Three capped data and service sockets sit in the side of a vehicle's body. This part holds them behind an oval opening in the wall.

- The opening is 50 mm wide and 154 mm high with round ends, in a 1.5 mm steel wall.
- Two M3 studs point inward from the wall, 88 mm above and below the opening's centre.
- Each socket has an M22 × 1 body, a 28 mm head outside and a 26 mm hexagon nut inside. Fingers need 20 mm between the heads.
- Plugs are pushed in and pulled out with up to 100 N.
- No edge of the part may show through the opening.
- It is seen from outside and should look dark behind the sockets.
- Needed: 100 a year.

The plate lies against the inside of the wall, so the oval hides its edges and a pulled plug draws it against the wall, not on its nuts. A push is carried by the two studs.

It is 2 mm steel, laser cut and coated black. At 64 × 192 mm it overlaps the opening by 7 mm at each side and 19 mm at each end. The ends need that much to take the 3.4 mm stud holes, 88 mm from the middle, with 8 mm of plate beyond their centres.

The three 22.4 mm socket holes are 50 mm apart. That leaves 22 mm between the heads, and 13 mm from the outer heads to the ends of the oval.

The part in build123d (millimetres):

```python
"""Socket plate."""

from functools import cache
from build123d import *

def grid(xs, ys):
    return [(x, y) for y in ys for x in xs]


def both(v):
    return (-v, v)


CLEAR = {3: 3.4, 4: 4.5, 5: 5.5, 6: 6.6, 8: 9}
SLOT_T = 2
OVAL = (50, 154)
PORT_ZS = (-50, 0, 50)
PORT_STUDS = both(88)
SWITCH_HOLE = 22.4


def holes(points, d, plane=Plane.XY, depth=None):
    """Holes into the plane, or right through."""
    with Locations(plane), Locations(*points):
        Hole(d / 2, depth)


@cache
def make_port_plate():
    with BuildPart() as plate:
        with BuildSketch():
            RectangleRounded(OVAL[0] + 14, 2 * PORT_STUDS[1] + 16, 8)
        extrude(amount=SLOT_T)
        holes(grid((0,), PORT_ZS), SWITCH_HOLE)
        holes(grid((0,), PORT_STUDS), CLEAR[3])
    return plate.part


result = make_port_plate()
```
